A removable cover closes the service opening in the rear wall of an outdoor robot. It needs a seal against rain and water jets (IP55) that survives many openings.

Centred on the opening: the hole in the wall is 260 x 320 with R10 corners, the flat cover 308 x 368 with R16. Ten screws hold it: at x ±142 with z -145, 0 and 145, and at x ±55 with z ±172. At each screw a washer, 10 mm across and 2 thick, sets the gap between cover and wall, so the screws can be tightened hard. The washers tend to fall out when the cover comes off, which your part could prevent. 60 a year.

The gap is fixed at 2 mm, so the thickness follows from the squeeze: 3 mm of closed-cell foam is pressed together by a third. That closes against jets and still springs back after many openings.

It is one frame, as large as the cover outside and as the opening inside, so it has no joints where water could creep in. The band is 24 mm wide. The screws run down its middle and leave about 7 mm of foam on either side of each washer.

The ten holes are 9.7 mm for 10 mm washers. The foam grips them. The frame has an adhesive back and is stuck to the cover, so the washers stay with the cover when it is taken off. A laser cuts the whole frame from sheet without a tool, which suits 60 a year.

The model, in build123d:

```python
"""Service seal, drawn lying flat about the opening's centre: the brief's z is y here, and the thickness runs along z."""

from build123d import *

SEAL_T = 3
SEAL_SPACER_D = 10
SERVICE_OPENING = (260, 320)
SERVICE_LAP = 24
SERVICE_SCREWS = [(x, z) for x in (-142, 142) for z in (-145, 0, 145)] + [(x, z) for x in (-55, 55) for z in (-172, 172)]
UP = (0, 0, 1)
ON_END = (Align.CENTER, Align.CENTER, Align.MIN)
CUT = Mode.SUBTRACT


def at_z(z, points):
    return [(x, y, z) for x, y in points]


def facing(point, way, across=None):
    """A place whose z runs along way."""
    return Plane(point, x_dir=across, z_dir=way).location


def boss(points, way, d, length, mode=Mode.ADD):
    with Locations(*[facing(point, way) for point in points]):
        Cylinder(d / 2, length, align=ON_END, mode=mode)


def drill(points, way, d, depth):
    boss(points, way, d, depth, CUT)


def outline(points):
    """A flat face through (u, v) or, at a rounded corner, (u, v, radius)."""
    face = Face(Wire.make_polygon([point[:2] for point in points]))
    face = face if face.normal_at().Z > 0 else Face(Wire.make_polygon([point[:2] for point in points[::-1]]))
    for u, v, *radius in points:
        if radius and radius[0]:
            face = face.fillet_2d(radius[0], [face.vertices().sort_by_distance((u, v, 0))[0]])
    return face


def across_z(face, z0, z1, mode=Mode.ADD):
    return extrude(Plane.XY.offset(z0) * face, z1 - z0, dir=UP, mode=mode)


def panel(w, h, r, about=(0, 0)):
    """A rectangle with round corners."""
    return outline([(about[0] + u * w / 2, about[1] + v * h / 2, r) for u, v in ((-1, -1), (1, -1), (1, 1), (-1, 1))])


def service_face():
    return panel(*[size + 2 * SERVICE_LAP for size in SERVICE_OPENING], 16)


face = service_face()
opening = panel(*SERVICE_OPENING, 10)
screws = SERVICE_SCREWS

with BuildPart() as seal:
    across_z(face, 0, SEAL_T)
    across_z(opening, 0, SEAL_T, CUT)
    drill(at_z(0, screws), UP, SEAL_SPACER_D - 0.3, SEAL_T)  # it grips the spacers

result = seal.part
```
